At the right front corner of a laboratory machine's guard, as the operator sees it, this upright carries the door and one edge of a clear side panel. It stands between two rings of 20 mm square aluminium tube that are 680 mm apart, and must be flush with their outer faces. All heights are from its foot. On its front, two hinges take M4 screws on the centre line at 45, 75, 595 and 625 mm. On its right, two panel tabs take M3 screws on the centre line at 51, 69, 601 and 619 mm. The door weighs 40 N with its middle 414 mm from the hinge pin, so when it stands open each hinge pulls or pushes with about 30 N. The screws can be reached only from outside. Twenty a year.

Flush faces and aluminium neighbours lead to the same 20 x 20 x 2 mm tube, sawn square to 680 mm and welded between the rings.

The screws are the real question. A 2 mm wall holds fewer than three turns of an M4 thread, which is poor for a door that is opened daily, and nobody can hold a nut inside. So the holes are for rivet nuts, set from outside after coating: 5 mm for M3 and 6 mm for M4, each with a 0.5 mm countersink that lets the nut's head lie flush under tab or hinge.

Nuts from two faces share the inside of the tube. The nearest pairs are 6 mm apart along the post, and their bodies need 2.5 + 3 = 5.5 mm, so they just pass. The drilling jig has to hold that spacing. While the post is welded the open holes let hot air out, so it needs no separate vent.

The model, in FreeCAD:

```python
"""Hinge post, lying along x: foot at -x, right side up (+z), front toward +y.

The origin is at the post's middle. DECK, HEIGHT and the Z values are heights
above the machine's foot; the post's own foot is at DECK.
"""

import FreeCAD as App
import Part
from FreeCAD import Vector

HEIGHT = 940
DECK = 240
TUBE = 20
TUBE_WALL = 2
TUBE_R = 4
POST_H = HEIGHT - TUBE - DECK
M3_NUT = 5
M4_NUT = 6
NUT_SINK = 0.5
TAB_HOLES = (39, 18)
TAB_Z = (300, 850)
TAB_ROWS = [z + side * TAB_HOLES[1] / 2 for z in TAB_Z for side in (-1, 1)]
MID_Z = DECK + POST_H / 2
HINGE_PITCH = 30
HINGE_ROWS = [z + side * HINGE_PITCH / 2 for z in TAB_Z for side in (-1, 1)]


def rounded_bar(length, width, radius):
    """Lies along x, centred on the origin."""
    bar = Part.makeBox(length, width, width, Vector(-length / 2, -width / 2, -width / 2))
    long_edges = [e for e in bar.Edges if abs(e.tangentAt(e.FirstParameter).x) > 0.99]
    return bar.makeFillet(radius, long_edges)


def square_tube(length):
    """Lies along x."""
    inner = rounded_bar(length, TUBE - 2 * TUBE_WALL, TUBE_R - TUBE_WALL)
    return rounded_bar(length, TUBE, TUBE_R).cut(inner)


def sunk_hole(diameter, position, direction):
    """Hole through one wall, with a 90 degree countersink NUT_SINK deep."""
    r = diameter / 2
    hole = Part.makeCylinder(r, 2 * TUBE_WALL, position, direction)
    sink = Part.makeCone(r + NUT_SINK, r, NUT_SINK, position, direction)
    return hole.fuse(sink)


result = square_tube(POST_H)

# tab holes in the post's right side, +z here
for z in TAB_ROWS:
    result = result.cut(sunk_hole(M3_NUT, Vector(z - MID_Z, 0, TUBE / 2), Vector(0, 0, -1)))

# hinge holes in the post's front, +y here
for z in HINGE_ROWS:
    result = result.cut(sunk_hole(M4_NUT, Vector(z - MID_Z, TUBE / 2, 0), Vector(0, -1, 0)))

result = result.removeSplitter()
Part.show(result)
```
